- Pivot pin of a timber grapple's jaw. The same pin serves both jaws, and on one of them it also carries the cylinder's base.
- Datum: the pin's middle.
- Supports with a 40 mm bore lie from 158 to 202 mm on each side.
- Bronze bushes, bore 40 mm as made and 39.92 mm once pressed in, run on it: the cylinder's from 81.5 to 107.5 mm, and the jaws' between 111 and 155.5 mm, on each side.
- Worst load: the cylinder's 100 kN, shared by its two bushes.
- A 10 mm spring pin locks one end, 186 mm from the middle. The other end floats.
- Fitters must be able to draw it after years in mud.
- 600 a year.

Bending decides the steel. Each cylinder bush presses with 50 kN, 63.5 mm inside the support. That is 3.2 kN·m, or 515 MPa in a 39.75 mm pin. S355 would yield, while tempered 42CrMo4 does so at about 750 MPa.

The bushes need a hard, smooth track, so the turned pin is induction-hardened where they run and then ground. The core stays tough for shocks. The diameter is 0.25 mm under the supports' bore and 0.17 mm under that of the pressed bushes, which lets the pin bow freely only up to about 30 kN. At 100 kN it would slant by some 0.6 mm along a jaw's 40 mm bush, so it bears hard on the bushes' ends. They wear there first, and must be checked and renewed in time.

It is 404 mm long and ends flush with its supports, where logs cannot catch it. Chamfers of 2 mm lead it through the bushes. One end has the 10 mm cross hole. The other has an M10 thread, 15 mm deep: a handle screwed in there turns the pin until the cross holes line up, and a puller draws it out.

The part in FreeCAD (millimetres):

```python
"""Main pin."""

import FreeCAD as App
import Part
from FreeCAD import Vector

HEAD_IN = 158
HEAD_T = 10
PIN_D = 40
JAW_PIN_PLAY = 0.25
PULLER_D, PULLER_DEPTH = 10, 15  # thread for a handle that turns a pin to its spring pin's hole, and draws it
HUB_D = 76
HEAD_BOSS = 34
HEAD_CROSS = 18
SPRING_PIN_D = 10
LEAD_IN = 2
MAIN_PIN_LENGTH = 2 * (HEAD_IN + HEAD_T + HEAD_BOSS)
MAIN_CROSS_Y = HEAD_IN + HEAD_T + HEAD_CROSS


def drill(at, along, d, depth, point=False):
    """A hole from at; point leaves the drill's cone at its end."""
    hole = Part.makeCylinder(d / 2, depth, at, along)
    if point:
        hole = hole.fuse(Part.makeCone(d / 2, 0, 0.3 * d, at + along * depth, along))
    return hole


length = MAIN_PIN_LENGTH
cross = MAIN_CROSS_Y
bottom = Vector(0, 0, -length / 2)
up = Vector(0, 0, 1)

piece = Part.makeCylinder((PIN_D - JAW_PIN_PLAY) / 2, length, bottom, up)
piece = piece.makeChamfer(LEAD_IN, [e for e in piece.Edges if isinstance(e.Curve, Part.Circle)])
piece = piece.cut(Part.makeCylinder(SPRING_PIN_D / 2, 2 * HUB_D, Vector(-HUB_D, 0, cross), Vector(1, 0, 0)))
piece = piece.cut(drill(bottom, up, PULLER_D, PULLER_DEPTH))
piece = piece.cut(drill(bottom, up, PULLER_D - 1.5, PULLER_DEPTH + 5, point=True))

result = piece.removeSplitter()
Part.show(result)
```
